- Gives a machine's cross beam a clean front and keeps chips off the two rails behind it.
- Datum: the beam's lower front edge; depth measured backward, height upward. Beam 23.8 deep, 148.6 high, front corners rounded 4.5, between columns 802 apart.
- Threads in its underside: M4, 11.8 deep from the front, at ±130 and ±380 from mid-length.
- Rails: 20 dia, 47.8 behind the front, at heights 29.8 and 119.8.
- A carriage travels round the beam. It leaves free 4.2 mm in front, 6.2 below and 4.2 above. Behind the beam its body fills heights 5.8 to 143.8, and from 56.8 back it closes the way altogether.
- Wiped daily; leaned on by hand.
- Yearly need: 150.

The gaps round the beam are about 4 mm, so the cover has to be thin. I use 1.2 mm HC340LA steel, laser-cut, bent twice into a channel and powder coated. The beam backs it over the whole front, so a leaning hand can't dent it far. The upper leg, though, stands 30 mm free behind the beam. A hand that leans with 150 N on 80 mm of its back edge bends it with 150 × 30 / (80 × 1.2² / 6) = 234 MPa, and common DC01 may yield from 140 MPa and stay bent. HC340LA yields at 340 MPa, 1.45 times that stress. It springs back further after bending, so the press brake is set on a first piece.

Both legs reach 53.8 mm behind the beam's front. That is past the rail axes, so most falling chips land on sheet, and still 3 mm short of where the carriage closes the way. The inside bends are 4 mm, tighter than the beam's 4.5 mm corners, so the sheet seats flat on the front and the underside. The channel is 149.2 mm high inside, 0.6 mm more than the beam. The powder takes about 0.1 mm on each inner face, so a channel of just the beam's height would be 0.2 mm too tight and jam; the other 0.4 mm are for the bending. The screws draw the lower leg against the beam, so the play lies above it, and 2.4 mm remain to the carriage there.

It is 801 mm long, half a millimetre short of each column, which allows for paint. Four M4 button screws hold it from below, out of sight; their 2.2 mm heads leave 2.8 mm to the carriage.

CAD program (CadQuery, mm):

```python
"""Beam cover, of HC340LA steel. x points forward, y along the beam from its middle, z up; the beam's lower front edge lies at x = 29.8, z = 395.2.
BEAM_Z spans the beam with 1.2 of sheet above and below; the cover's play comes on top."""

import cadquery as cq

CLEAR = {2.5: 2.9, 3: 3.4, 4: 4.5, 5: 5.5, 6: 6.6, 8: 9}
RAIL_Y = 401
BEAM_X, BEAM_Z, COVER_T, COVER_R, COVER_BACK = (6, 29.8), (394, 545), 1.2, 4, -24
BEAM_PORT_X = 18
COVER_PLAY = 0.6  # room above the beam for the powder and the bending
COVER_SCREW_YS = (-380, -130, 130, 380)


def rounded_block(x, low, high, r):
    """A block from the cover's back edge to x, with its long front edges rounded."""
    length = 2 * (RAIL_Y - 0.5)
    return (
        cq.Workplane("XY", origin=(COVER_BACK, -length / 2, low))
        .box(x - COVER_BACK, length, high - low, centered=False)
        .edges("|Y and >X")
        .fillet(r)
    )


x, low, high = BEAM_X[1], BEAM_Z[0], BEAM_Z[1] + COVER_PLAY
screw_holes = (
    cq.Workplane("XY", origin=(BEAM_PORT_X, 0, low))
    .pushPoints([(0, y) for y in COVER_SCREW_YS])
    .circle(CLEAR[4] / 2)
    .extrude(COVER_T)
)
cover = (
    rounded_block(x + COVER_T, low, high, COVER_R + COVER_T)
    .cut(rounded_block(x, low + COVER_T, high - COVER_T, COVER_R))
    .cut(screw_holes)
)

result = cover
```
